This upright carries one side of a telescope mount's tilting head, 200 a year, outdoors; take the tilt axis and the plate's inner face as datums. The axis runs in a 16 mm sleeve 108 mm above a turntable, a disc of 110 mm radius and 9 mm thickness centred 103 mm in front of the axis and 61 mm inboard of the inner face, and the head's flank moves 0.2 mm inside that face and loads the pivot with about 0.5 kN. An M8 clamp stud in the head, 135 mm from the axis, travels from 9 to 68 degrees above the level forward line and must stop at both ends; its knob is 41 mm across, sits on a 1.6 mm washer outside the plate, and its stud reaches 26 mm from the knob and needs at least 12 mm of thread in the head.

The plate needs two thicknesses. At the foot and pivot it is 19 mm, for a stiff stand, a long sleeve seat and room for three M6 threads from below. Behind the clamp knob that would leave 26 - 1.6 - 19 - 0.2 = 5.2 mm of thread in the head. There the plate is stepped down to 11 mm, which leaves 13.2 mm.

The step follows a 114 mm radius about the tilt axis. It passes 21 mm from the stud, so the knob clears it by 0.5 mm all along its travel.

An 8.4 mm slot on the 135 mm radius guides the stud, and its ends are the stops. Almost 10 mm of metal remains outside it.

It is milled from 6061-T6 plate. Round pockets, 16 mm across and 14 mm deep, lighten the thick part from the inner face and leave a closed 5 mm skin outside.

The part in FreeCAD (millimetres):

```python
"""Right side plate. The origin lies on the turntable's axis, 22 below its top face; x points outward, -y forward and z up.
The tilt axis is at y = 103, z = 130, and the plate's inner face at x = 61."""

import math
import FreeCAD as App
import Part
from FreeCAD import Vector

ALTITUDE_MIN = 9
ALTITUDE_MAX = 68
PIVOT = (103, 130)  # y, z of the altitude axis
PITCH = {2: 0.4, 3: 0.5, 4: 0.7, 5: 0.8, 6: 1, 8: 1.25, 10: 1.5, 12: 1.75}
LEAD_IN = 0.5
BASE_T = 13
DISC_T = 9
DISC_TOP = BASE_T + DISC_T
SIDE_IN, SIDE_STEP, SIDE_OUT = 61, 72, 80
SIDE_RIM_R, SLOT_R, STEP_R, SLOT_W = 149, 135, 114, 8.4
POCKET_D = 16
POCKET_PITCH = 19
SIDE_POCKET_DEPTH = 14
SLEEVE_D = 16

X = Vector(1, 0, 0)
Z = Vector(0, 0, 1)


def sin(a):
    return math.sin(math.radians(a))


def cos(a):
    return math.cos(math.radians(a))


def about_pivot(r, altitude):
    return (PIVOT[0] - r * cos(altitude), PIVOT[1] + r * sin(altitude))


SIDE_HOLES = [((SIDE_IN + SIDE_OUT) / 2, y) for y in (-52, 2, 56)]


def prism(start, end, *corners):
    """A solid drawn out along x from corners (y, z, fillet, radius of the arc that leads to the next corner)."""
    corners = [(*c, 0, 0)[:4] for c in corners]
    edges = []
    for a, b in zip(corners, corners[1:] + corners[:1]):
        p, q = Vector(start, a[0], a[1]), Vector(start, b[0], b[1])
        if a[3]:
            chord = q - p
            sagitta = a[3] - math.sqrt(a[3] ** 2 - (chord.Length / 2) ** 2)
            bulge = Vector(0, -chord.z, chord.y) * (sagitta / chord.Length)
            edges.append(Part.Arc(p, (p + q) * 0.5 + bulge, q).toShape())
        else:
            edges.append(Part.LineSegment(p, q).toShape())
    solid = Part.Face(Part.Wire(edges)).extrude(X * (end - start))
    for y, z, r, _ in corners:
        if r:
            middle = Vector((start + end) / 2, y, z)
            solid = solid.makeFillet(r, [e for e in solid.Edges if e.CenterOfMass.distanceToPoint(middle) < 0.01])
    return solid


def tap(place, direction, m, depth):
    """A blind thread; the tap drill goes three pitches deeper."""
    drill = Part.makeCylinder((m - PITCH[m]) / 2, depth + 3 * PITCH[m], place, direction)
    return drill.fuse(Part.makeCylinder(m / 2, depth, place, direction))


def arc_slot(r, first, last, width, start, end):
    """A slot about the pivot, from one altitude to another."""
    def point(radius, altitude, ahead=0):
        y, z = about_pivot(radius, altitude)
        return Vector(start, y + ahead * sin(altitude), z + ahead * cos(altitude))

    w = width / 2
    middle = (first + last) / 2
    edges = [
        Part.Arc(point(r + w, first), point(r + w, middle), point(r + w, last)),
        Part.Arc(point(r + w, last), point(r, last, w), point(r - w, last)),
        Part.Arc(point(r - w, last), point(r - w, middle), point(r - w, first)),
        Part.Arc(point(r - w, first), point(r, first, -w), point(r + w, first)),
    ]
    return Part.Face(Part.Wire([e.toShape() for e in edges])).extrude(X * (end - start))


def honeycomb(x0, y0, columns, rows):
    return [(x0 + POCKET_PITCH * (i + j % 2 / 2), y0 + POCKET_PITCH * sin(60) * j) for j in range(rows) for i in range(columns)]


rim = prism(SIDE_IN, SIDE_OUT,
            (-72, DISC_TOP), (*about_pivot(SIDE_RIM_R, -6), 20, SIDE_RIM_R), (*about_pivot(SIDE_RIM_R, 73.3), 14), (127, 114, 16), (88, 114, 3.2),
            (112, 102, 8), (117, 90, 10), (109, 66, 8), (87, 64, 8.5), (73, DISC_TOP))
step = prism(SIDE_STEP, SIDE_OUT,
             (-70, 98), (*about_pivot(STEP_R, -1), 15, STEP_R), (*about_pivot(STEP_R, 69), 12), (120, 175), (120, 300), (-70, 300))
plate = rim.cut(step)

# Pockets go where the plate has its full thickness
thick = max([f for f in plate.Faces if f.CenterOfMass.x > SIDE_OUT - 0.01], key=lambda f: f.Area)
pockets = []
for s in honeycomb(-68, DISC_TOP + 29, 10, 11):
    spot = Part.Vertex(Vector(SIDE_OUT, *s))
    if thick.distToShape(spot)[0] < 1e-6 and thick.OuterWire.distToShape(spot)[0] > 10.5 and math.dist(s, PIVOT) > 26:
        pockets.append(s)

plate = plate.cut(arc_slot(SLOT_R, ALTITUDE_MIN, ALTITUDE_MAX, SLOT_W, SIDE_IN, SIDE_OUT))
plate = plate.cut(Part.makeCylinder(SLEEVE_D / 2, SIDE_OUT - SIDE_IN, Vector(SIDE_IN, *PIVOT), X))
plate = plate.cut(Part.makeCone(SLEEVE_D / 2, SLEEVE_D / 2 + LEAD_IN, LEAD_IN, Vector(SIDE_OUT - LEAD_IN, *PIVOT), X))
plate = plate.cut([Part.makeCylinder(POCKET_D / 2, SIDE_POCKET_DEPTH, Vector(SIDE_IN, *s), X) for s in pockets])
plate = plate.cut([tap(Vector(x, y, DISC_TOP), Z, 6, 13) for x, y in SIDE_HOLES])

result = plate.removeSplitter()
Part.show(result)
```
